- Turns the axial push and pull of a piston into the radial travel of three gripper jaws, 120° apart.
- All heights from the face that sits on the piston, jaws open.
- Piston: 25 mm pilot, 2 deep; an M10 screw comes through it and reaches 19.5 mm in. A 2.5 mm pin at radius 10, in line with one jaw, stands 3.5 mm out. A rubber ring, 10 mm bore and 2 mm cord, seals round the screw between the piston and this part.
- A 25 mm bore with a rubber ring, from 2 to 12.5 and chamfered 0.6 at its front end, guides this part over 15.5 mm of travel. The arms must clear the face at its front end when the jaws are closed.
- Each jaw's underside lies at 18.5. Its T-slot runs inward and forward at 40° to the axis, and its floor starts 42.5 mm from the axis. Slot: 14.3 wide, 4.56 high, behind two lips 5 thick and 6.8 apart.
- A fixed plate lies at 39.5.
- Load: 7,920 N pulling, 8,210 N pushing, shared by three jaws, every cycle, greased.
- Quantity: 400 a year.

Small sliding faces under full load every cycle call for a hard skin on a tough core: 16MnCr5, turned, milled, case hardened to 60 HRC and ground.

The rod is 24.98 mm, because it centres the jaws. Three arms, 14 mm wide, are left from a 66 mm disc 10.5 high, which stays 0.5 mm under the plate. Each arm has a head 4.5 thick on a 6.5 neck: 0.03 mm play on each face in the slot. The grooves under the head are 6.03 wide, so the 5 mm lips touch only the hook faces.

All roots under the head have R1, and the edges that run in the jaw's roots are chamfered 0.9. A 2 mm ramp of 20° at the lower end of each hook face catches the lips at assembly. The rod's end is tapered over 1.2 mm so that it enters the ring without cutting it.

The part in build123d (millimetres):

```python
"""Wedge hook."""

from math import cos, radians, sin, tan
from build123d import *

PITCH = {2.5: 0.45, 3: 0.5, 4: 0.7, 5: 0.8, 6: 1.0, 10: 1.5}
TAP_DRILL = {2.5: 2.05, 3: 2.5, 4: 3.3, 5: 4.2, 6: 5.0, 10: 8.5}
DRILL_POINT = 140
RUN_OUT = 3  # pitches drilled beyond a blind thread
SEAL_LEAD, SEAL_LEAD_ANGLE = 1.2, 20  # ramp over which a ring slides home
JAW_STROKE, JAW_CLOSED_R = 13, 35
JAW_OPEN_R = JAW_CLOSED_R + JAW_STROKE
JAW_Z = 37.5
BORE_DEPTH = 28
ROD_D = 24.98
WEDGE_ANGLE = 40
PISTON_STROKE = round(JAW_STROKE / tan(radians(WEDGE_ANGLE)), 1)
PISTON_T = 10.5
END_GAP = (BORE_DEPTH - PISTON_STROKE - PISTON_T) / 2
PISTON_PILOT_DEPTH = 2
FRONT_DISH_DEPTH, REAR_DISH_DEPTH = 6, 4  # recesses in the faces of the front and rear pistons; this part sits in the front one
FRONT_SEAT_Z, REAR_SEAT_Z = (PISTON_T - dish - PISTON_PILOT_DEPTH for dish in (FRONT_DISH_DEPTH, REAR_DISH_DEPTH))
TIE_SCREW = 10
TIE_THREAD_DEPTH = 22
CLOCK_PIN_R = 10
CLOCK_HOLE_D, CLOCK_HOLE_DEPTH = 2.7, 4
CENTRE_SEAT_D = 15
CENTRE_SEAT_DEPTH = 1.6
ARM_W, ARM_NECK_W, ARM_HEAD_T, ARM_FILLET = 14, 6.5, 4.5, 4
LIP_T, LIP_CLEAR, HOOK_PLAY, ARM_SIDE_PLAY = 5, 1, 0.03, 0.15
HOOK_FILLET, HOOK_CHAMFER = 1, 0.9  # every root of head and lips is round, and the edge that runs in it is chamfered
HOOK_LEAD, HOOK_LEAD_ANGLE = 2, 20  # ramp at the lower end of each hook face, which catches the lip
HOOK_LAND = 0.6
ARM_GROOVE_W = HOOK_PLAY + LIP_T + LIP_CLEAR
SLOT_NECK_W = ARM_NECK_W + 2 * ARM_SIDE_PLAY
SLOT_FOOT = -5.5  # where the slot's floor leaves the underside of the jaw
WEDGE_D, WEDGE_H, ROD_L = 66, 10.5, 28.5
ROD_FILLET, ROD_SHOULDER_DROP, NOTCH_FILLET = 1, 1.1, 0.5
FRONT_PISTON_Z = BORE_DEPTH - END_GAP - PISTON_T  # in its own cylinder, jaws open
WEDGE_Z = FRONT_PISTON_Z + FRONT_SEAT_Z
DOWN = (Align.CENTER, Align.CENTER, Align.MAX)
OUTWARD = (Align.MIN, Align.CENTER)
SEAL_RAMP = SEAL_LEAD * tan(radians(SEAL_LEAD_ANGLE))


def behind(points, z=0):
    """Places on a rear face, for holes that run forward."""
    return [Location((x, y, z), (180, 0, 0)) for x, y in points]


def slope(x, z, angle=WEDGE_ANGLE):
    """A section across the wedge's slope through a point: its y is the outward normal, and its z runs down the slope."""
    return Plane((x, 0, z), x_dir=(0, 1, 0), z_dir=(sin(radians(angle)), 0, -cos(radians(angle))))


def slope_x(foot, z, depth=0):
    """Where, at height z, lies the face that is so deep behind the slope through foot."""
    return foot[0] - (z - foot[1]) * tan(radians(WEDGE_ANGLE)) - depth / cos(radians(WEDGE_ANGLE))


ARM_ANGLES = (0, 120, 240)
ARM_FOOT = (JAW_OPEN_R + SLOT_FOOT, JAW_Z - WEDGE_Z)
HOOK_LEAD_Z = ROD_L + HOOK_LEAD * cos(radians(WEDGE_ANGLE + HOOK_LEAD_ANGLE))
HOOK_LEAD_AT = (slope_x(ARM_FOOT, HOOK_LEAD_Z, HOOK_PLAY + ARM_HEAD_T), HOOK_LEAD_Z)
HOOK_LAND_Z = ROD_L + WEDGE_H - HOOK_LAND
HOOK_LAND_AT = (slope_x(ARM_FOOT, HOOK_LAND_Z, HOOK_PLAY + ARM_HEAD_T), HOOK_LAND_Z)


def pocket(d, depth):
    Cylinder(d / 2, depth, align=DOWN, mode=Mode.SUBTRACT)


def drilled(d, depth):
    pocket(d, depth)
    with Locations((0, 0, -depth)):
        Cone(0, d / 2, d / 2 / tan(radians(DRILL_POINT / 2)), align=DOWN, mode=Mode.SUBTRACT)


def half_section(points):
    """A turned outline, as (radius, z)."""
    with BuildSketch(Plane.XZ, mode=Mode.PRIVATE) as outline:
        Polygon(*points, align=None)
    return outline.sketch


def arm_grooves(neck, width):
    """The two grooves under an arm's head, across the slope, with the hook faces at y = 0."""
    with BuildSketch(mode=Mode.PRIVATE) as grooves:
        with Locations((neck / 2, 0)):
            RectangleRounded(ARM_W / 2, width, HOOK_FILLET, align=(Align.MIN, Align.MAX))
        mirror(about=Plane.YZ)
    return grooves.sketch


def beyond_head():
    """What is cut away round an arm's head, with its hook faces at y = 0: all over its face, and its four edges."""
    with BuildSketch(mode=Mode.PRIVATE) as beyond:
        with Locations((0, ARM_HEAD_T)):
            Rectangle(ARM_W + 2 * HOOK_CHAMFER, WEDGE_H, align=(Align.CENTER, Align.MIN))
        with Locations(*[(way * ARM_W / 2, y) for way in (-1, 1) for y in (0, ARM_HEAD_T)]):
            RegularPolygon(HOOK_CHAMFER, 4)
    return beyond.sketch


rod, rim = ROD_D / 2, WEDGE_D / 2
with BuildPart() as wedge:
    revolve(half_section([(0, 0), (rod - SEAL_RAMP, 0), (rod, SEAL_LEAD), (rod, ROD_L), (rim, ROD_L), (rim, ROD_L + WEDGE_H),
                          (0, ROD_L + WEDGE_H)]), Axis.Z)
    fillet(wedge.edges().filter_by(GeomType.CIRCLE).filter_by_position(Axis.Z, ROD_L - 1, ROD_L + 1).sort_by(SortBy.RADIUS)[0], ROD_FILLET)

    # Three arms, cut from the turned disc
    with BuildSketch(mode=Mode.PRIVATE) as arms:
        with PolarLocations(0, 3):
            Rectangle(WEDGE_D, ARM_W, align=OUTWARD)
        fillet([v for v in arms.vertices() if Vector(v).length < ARM_W], ARM_FILLET)
    with BuildPart(mode=Mode.PRIVATE) as notches:
        with BuildSketch(Plane.XY.offset(ROD_L - ROD_SHOULDER_DROP)):
            Circle(rim + 1)
            add(arms.sketch, mode=Mode.SUBTRACT)
        extrude(amount=WEDGE_H + ROD_SHOULDER_DROP)
        fillet([e for e in notches.edges().group_by(Axis.Z)[0] if Vector((e @ 0.5).X, (e @ 0.5).Y).length < rim], NOTCH_FILLET)
    add(notches.part, mode=Mode.SUBTRACT)

    # Each arm's face pushes its jaw open; the grooves under the head hook it shut, and flare at both ends
    for angle in ARM_ANGLES:
        sections = slope(*HOOK_LEAD_AT), slope(*HOOK_LEAD_AT, WEDGE_ANGLE + HOOK_LEAD_ANGLE), slope(*HOOK_LAND_AT, 0)
        hook, lead, land = (Plane(Rot(0, 0, angle) * section.location) for section in sections)
        for outline in (beyond_head(), arm_grooves(ARM_NECK_W, ARM_GROOVE_W)):
            extrude(hook * outline, amount=2 * WEDGE_H, dir=hook.z_dir, both=True, mode=Mode.SUBTRACT)
        for flare, way in ((lead, 1), (land, -1)):
            outline = flare.offset(-way * HOOK_FILLET) * arm_grooves(SLOT_NECK_W, LIP_T)
            extrude(outline, amount=WEDGE_H, dir=way * flare.z_dir, mode=Mode.SUBTRACT)

    with Locations(*behind([(0, 0)])):
        pocket(CENTRE_SEAT_D, CENTRE_SEAT_DEPTH)
        pocket(TIE_SCREW, TIE_THREAD_DEPTH)
        drilled(TAP_DRILL[TIE_SCREW], TIE_THREAD_DEPTH + RUN_OUT * PITCH[TIE_SCREW])
    with Locations(*behind([(CLOCK_PIN_R, 0)])):
        drilled(CLOCK_HOLE_D, CLOCK_HOLE_DEPTH)

result = wedge.part
```
